A resolver on the back of a servo motor is turned to its electrical zero and must then stay there under the robot's vibration. Its case is 37 mm across with a 39 mm rim, and the rim stands 0.2 mm out of its seat in a hub 49 mm across; taking the hub's end face as datum, there are M3 threads, 7 mm deep, on a 44 mm circle at 80°, 200° and 320°. The part that holds the rim goes on over the case from behind, and 3,000 are needed each year. The resolver's six leads, 0.6 mm thick, come out of the case's side, and lie back on a flat 1 mm deep while the part goes over them.

The rim offers only 1 mm of ledge beside the case, so the bore has to be close: 37.3 mm slides over the case with 0.15 mm all round. After the 0.2 mm edge chamfer, a band 0.65 mm wide still bears on the rim.

So narrow a grip suits steel. The ring is turned from thick tube in free-cutting 11SMnPb30, which wastes little metal on the bore, then drilled in a jig and nickel-plated against rust.

It is 4 mm thick, because it bridges the 0.2 mm gap to the hub and must press the rim between the screws too. The outside follows the hub at 49 mm. Three 3.2 mm holes match the threads, and M3 x 10 screws reach 5.8 mm into them. On the 44 mm circle their heads clear the case by 0.75 mm.

The model, in OpenSCAD:

```openscad
// Clamp ring. z = 0 is the face that bears on the rim, 0.2 mm behind the hub's end face.

$fn = 96;

RING_OD = 49;
RING_ID = 37.3;
RING_T = 4;
RING_HOLE = 3.2;
RING_CIRCLE = 44;
RING_ANGLES = [80, 200, 320];

eps = 0.01;

// Half section of a ring, with all four corners chamfered by edge.
module ring_section(bore, outside, length, edge) {
    ri = bore / 2;
    ro = outside / 2;
    polygon([
        [ri + edge, 0], [ro - edge, 0],
        [ro, edge], [ro, length - edge],
        [ro - edge, length], [ri + edge, length],
        [ri, length - edge], [ri, edge]
    ]);
}

module on_circle(diameter, angles) {
    for (a = angles)
        rotate([0, 0, a])
            translate([diameter / 2, 0, 0])
                children();
}

difference() {
    rotate_extrude($fn = 192)
        ring_section(RING_ID, RING_OD, RING_T, 0.2);
    on_circle(RING_CIRCLE, RING_ANGLES)
        translate([0, 0, -eps])
            cylinder(d = RING_HOLE, h = RING_T + 2 * eps);
}
```
